- This is the upper link of a front suspension on a small greenhouse robot. It keeps the wheel upright as it rises and falls.
- A bought ball link goes on each end. The ball centres must be 100.1 mm apart.
- Each ball link has a female M5 thread, 12 mm deep, and an 8 mm shank whose end face lies 27 mm from the ball's centre.
- Load: about 440 N along the link, when the whole machine lands on one wheel. It can reverse.
- It is exposed to mud and drips.
- 40 are needed a year.

Taking 27 mm off each end of the 100.1 mm leaves 46.1 mm between the ball links' faces. That is the length of the rod's body, and its two shoulders set the distance without measuring at assembly.

The body is 8 mm across, matching the shanks, which is far more than 440 N needs in compression. The weakest place is the 3.8 mm undercut behind each thread. In tension it sees 440 / 11.3 = 39 MPa, which is low for stainless steel. The undercut lets the ball link screw right up to the shoulder.

Each threaded end is 10 mm long, so it stays 2 mm off the bottom of its hole. I turn the rod from 303 bar, because it cuts cleanly and stands the mud, and then blacken it.

The part in OpenSCAD (millimetres):

```openscad
// Camber rod. The suspension's upper link.

$fn = 96;

PLATE_GAP = 52.6;
UPPER_L = 100;
CARRIER_W = 12;
ROD_END_L = 27;
ROD_END_W = 15;
ROD_D = 8;
TIE_THREAD = 10;

// between the balls on the front bulkhead and behind the carrier
CAMBER_L = norm([UPPER_L, (CARRIER_W + ROD_END_W) / 2 - (PLATE_GAP - ROD_END_W) / 2]);

// The half section (r, z) of the rod between two ball links whose centres lie so far apart.
module rod_profile(length) {
    shoulder = length / 2 - ROD_END_L;
    tip = shoulder + TIE_THREAD;
    end = [
        [ROD_D / 2, shoulder - 0.3],
        [ROD_D / 2 - 0.3, shoulder],
        [1.9, shoulder],
        [1.9, shoulder + 2],
        [2.5, shoulder + 2],
        [2.5, tip - 0.5],
        [2, tip],
        [0, tip]
    ];
    polygon(concat([for (k = [len(end) - 1 : -1 : 0]) [end[k][0], -end[k][1]]], end));
}

rotate_extrude() rod_profile(CAMBER_L);
```
